Inside a toy's gear case, the drive must turn a corner from an upright motor shaft to a level 2 mm steel rod that crosses its axis, slowing to a third, and then slow to a third again. The motor's pinion has 10 teeth of module 0.5, 20°, shifted out by 0.3, is 6.3 mm over its tips, and spans 4.1 to 9.5 mm above the rod's axis. The next wheel has 30 such teeth, shifted in by 0.3, on a parallel rod 10 mm away, and lies 7.7 to 9.4 mm from the motor's axis. Fixed stops stand 2.05 and 9.8 mm from that axis. Another gear's tips come within 8.9 mm of this rod's axis up to 5.7 mm from the motor's axis, and within 4.2 mm from there to 7.4 mm. Speed is 2,670 rpm, torque up to 0.85 mN m, greased once for life. Make 100,000 a year.

Both steps fit in one acetal moulding: a crown of 30 teeth and, behind it, a 10-tooth pinion 5.1 mm long that covers the next wheel's full width.

The crown's teeth lie between radii of 7.2 and 8.3 mm. At each radius the motor's pinion rolls at a third of it, and below its base circle of 2.35 mm there is no true flank. That rules out anything inside 7.05 mm. The tooth flanks therefore change slope from the inner to the outer end.

The tips stand 2.2 mm from the motor's axis and the roots 3.5 mm, 0.35 mm clear of the pinion. The disc is 16.8 mm across, which leaves 0.5 mm to the nearest gear, and its web is 1.1 mm thick.

The gear is 7.5 mm long between stops 7.75 mm apart, so it can't drift out of mesh. Its bore is 2.1 mm and runs free on the rod.

CAD program (build123d, mm):

```python
"""Crown gear. z = 0 is the motor's axis."""

from math import acos, cos, degrees, pi, radians, sin, tan
from build123d import *

DRAFT = 0.7
LEAD = 0.3  # lead-in chamfers
WHEEL_HALF = 3.6
RIM_GEAR_W = 1.7
MODULE, PRESSURE_ANGLE, SHIFT, BACKLASH = 0.5, 20, 0.3, 0.1  # the backlash comes off the wheels' teeth
PINION_TEETH = 10
CROWN_TEETH = 30
PINION_W = 2
GEAR_GAP = 0.4
CROWN_IN_R, CROWN_OUT_R, CROWN_TIP, CROWN_ROOT, CROWN_WEB, CROWN_BACKLASH = 7.2, 8.3, 2.2, 3.5, 1.1, 0.12
CROWN_D = 16.8
ROD_D = 2
GEAR_PLAY = 0.1
X_PLANE = Plane.YZ  # sketched in y and z, extruded along x


def polar(radius, angle, centre=(0, 0)):
    return centre[0] + radius * cos(radians(angle)), centre[1] + radius * sin(radians(angle))


def lean(height, draft=DRAFT):
    """What the draft takes off a face of that height."""
    return abs(height) * tan(radians(draft))


LAST_Z = -WHEEL_HALF - RIM_GEAR_W - GEAR_GAP  # where each double gear's wheel meets its pinion
MIDDLE_Z = LAST_Z - PINION_W


def pad(plan, z0, z1, mode=Mode.ADD, draft=DRAFT, plane=Plane.XY):
    """Extrudes a sketch from z0 to z1; its sides lean in by the draft on the way."""
    way = plane.z_dir * (1 if z1 > z0 else -1)
    for face in (plane.offset(z0).location * plan).faces():
        solid = Solid.extrude(face, way * abs(z1 - z0))
        sides = [f for f in solid.faces() if abs(f.normal_at().dot(way)) < 0.5]
        add(solid.draft(sides, Plane(face.center(), z_dir=way), draft) if draft else solid, mode=mode)


def post(at, d, z0, z1, mode=Mode.ADD, draft=DRAFT, plane=Plane.XY):
    """A round boss or cored hole, d across at z0."""
    with BuildSketch() as plan, Locations(at):
        Circle(d / 2)
    pad(plan.sketch, z0, z1, mode, draft, plane)


def outline(corners):
    """A sketch through corners (x, y), rounded where they are (x, y, radius)."""
    with BuildSketch() as plan:
        with BuildLine():
            Polyline([c[:2] for c in corners], close=True)
        make_face()
        for x, y, radius in (c for c in corners if len(c) > 2 and c[2]):
            fillet(plan.vertices().sort_by_distance((x, y, 0))[0], radius)
    return plan.sketch


def turned(corners, mode=Mode.ADD, at=(0, 0), plane=Plane.XY):
    """Revolves a section of (radius, z) corners about the plane's normal."""
    with BuildPart() as body:
        revolve(Plane.XZ.location * outline(corners), Axis.Z)
    add(plane.location * Pos(*at) * body.part, mode=mode)


def bore(at, d, z0, z1, plane=Plane.XY, lead=LEAD, draft=0):
    """A cored hole, d across at half its length, its mouth at z0 chamfered."""
    taper, inside = lean(z1 - z0, draft) / 2, z0 + lead if z1 > z0 else z0 - lead
    turned([(0, z0), (d / 2 + taper + lead, z0), (d / 2 + taper, inside), (d / 2 - taper, z1), (0, z1)], Mode.SUBTRACT, at, plane)


def gear_bore(z0, z1):
    """A gear runs free on its rod, which comes in at z0."""
    bore((0, 0), ROD_D + GEAR_PLAY, z0, z1, lead=0.2)


def tooth_half_angle(teeth, shift, radius):
    """Half the angle that an involute tooth takes at that radius, in radians."""
    nominal = radians(PRESSURE_ANGLE)
    here = acos(min(MODULE * teeth / 2 * cos(nominal) / radius, 1))
    thinning = 0 if teeth == PINION_TEETH else BACKLASH
    return (pi / 2 + 2 * shift * tan(nominal) - thinning / MODULE) / teeth + tan(nominal) - nominal - tan(here) + here


def gear_outline(teeth):
    """Involute spur teeth; pinions are shifted out, and their wheels in by as much."""
    shift = SHIFT if teeth == PINION_TEETH else -SHIFT
    root, tip = MODULE * (teeth / 2 - 1.25 + shift), MODULE * (teeth / 2 + 1 + shift)
    start = max(root, MODULE * teeth / 2 * cos(radians(PRESSURE_ANGLE)))

    def spot(tooth, side, radius):
        return polar(radius, tooth * 360 / teeth + side * degrees(tooth_half_angle(teeth, shift, radius)))

    with BuildLine() as tooth:
        for side in (-1, 1):
            ThreePointArc([spot(0, side, r) for r in (start, (start + tip) / 2, tip)])
            if start > root:
                Line(spot(0, side, root), spot(0, side, start))
        Line(spot(0, -1, tip), spot(0, 1, tip))
        Line(spot(0, 1, root), spot(1, -1, root))
    return Face(Wire([edge.rotate(Axis.Z, k * 360 / teeth) for k in range(teeth) for edge in tooth.edges()]))


def crown_section(radius):
    """At each radius a crown tooth is the rack that the pinion rolls on there."""
    rolling = radius * PINION_TEETH / CROWN_TEETH
    slope = tan(acos(MODULE * PINION_TEETH / 2 * cos(radians(PRESSURE_ANGLE)) / rolling))
    half = rolling * (pi / PINION_TEETH - tooth_half_angle(PINION_TEETH, SHIFT, rolling)) - CROWN_BACKLASH / 2
    right = [(half + (depth - rolling) * slope, -depth) for depth in (CROWN_ROOT, CROWN_TIP)]
    return X_PLANE.offset(radius).location * outline(right + [(-y, z) for y, z in reversed(right)])


back, end = -CROWN_ROOT - CROWN_WEB, MIDDLE_Z - PINION_W
with BuildPart() as crown:
    tooth = loft([crown_section(CROWN_IN_R), crown_section(CROWN_OUT_R)], ruled=True, mode=Mode.PRIVATE)
    post((0, 0), CROWN_D, back, -CROWN_ROOT, draft=0)
    with PolarLocations(0, CROWN_TEETH):
        add(tooth)
    post((0, 0), ROD_D + 2, -CROWN_ROOT, -CROWN_TIP)
    pad(gear_outline(PINION_TEETH), back, end, draft=0)
    gear_bore(end, -CROWN_TIP)

result = crown.part
```
